Books and magazines weighing up to 300 N stand on this panel, the bottom of a magazine rack's trough. It lies level in two facing grooves, each 6.5 mm wide, whose bottoms are 125 mm apart and whose mouths are 111 mm apart, and it is shut in by two end boards 455 mm apart. The solid-wood boards round it swell and shrink by about 1% across their grain as the rooms go from damp to dry, and must neither squeeze the panel nor let it drop out; 300 are needed a year.

The panel spans the short way, 111 mm, where a thin solid board with lengthwise grain would bend across its grain. Plywood is strong both ways and keeps its size. At 9 mm thick it is lightly loaded: 300 x 111 / 8 = 4,160 N mm over 453 x 9² / 6 = 6,120 mm³ is 0.7 MPa.

A 9 mm sheet may really be 8.3 to 9.5 mm, too loose a size for a sliding fit. The long edges are therefore rebated from below to 6 mm, over a width of 9 mm, with the router set from its table so that the sheet's tolerance drops out. The upper face stays flat.

At 123 mm wide it has 1 mm of play at each groove's bottom and still lies 6 mm deep in both. At 453 mm long it has 1 mm at each end. It is sawn to size and needs no glue.

The model, in CadQuery:

```python
"""Floor. Rebated from below."""

from math import cos, radians, sin, tan
import cadquery as cq

BOARD_T = 20
SPAN = 455  # between the ends; A4 magazines lie on their long edge
LEAN = 8  # of the sides, and of the ends' straight edges
FOOT_W = 150
SIDE_Z = 24  # middle of the lower edge
SIDE_INSET = 5
GROOVE_AT = 16  # from the lower edge
GROOVE_DEPTH = 7
FLOOR_T = 9
FLOOR_EDGE_T = 6  # the long edges are rebated to size, since EN 315 lets the sheet run from 8.3 to 9.5
REBATE_W = 9
FLOOR_PLAY = 1  # at each edge; the ends shrink and draw the sides together


def edge_y(z):
    """Half the end's width at height z, below the shoulder."""
    return FOOT_W / 2 + z * tan(radians(LEAN))


SIDE_Y = edge_y(SIDE_Z) - (SIDE_INSET + BOARD_T / 2) / cos(radians(LEAN))


def on_side(up, inward=0):
    """(y, z) of a point of the back side: up from its lower edge, inward from its middle plane."""
    s, c = sin(radians(LEAN)), cos(radians(LEAN))
    return SIDE_Y + up * s - inward * c, SIDE_Z + up * c + inward * s


GROOVE_Y, GROOVE_Z = on_side(GROOVE_AT, BOARD_T / 2)
FLOOR_W = round(2 * (GROOVE_Y + GROOVE_DEPTH - FLOOR_PLAY))
FLOOR_L = SPAN - 2 * FLOOR_PLAY

# Floats in the grooves of the sides
floor = (
    cq.Workplane("XY")
    .box(FLOOR_L, FLOOR_W, FLOOR_T)
    .faces("<Z")
    .workplane()
    .pushPoints([(0, -FLOOR_W / 2), (0, FLOOR_W / 2)])
    .rect(FLOOR_L, 2 * REBATE_W)
    .cutBlind(-(FLOOR_T - FLOOR_EDGE_T))
)

result = floor
```
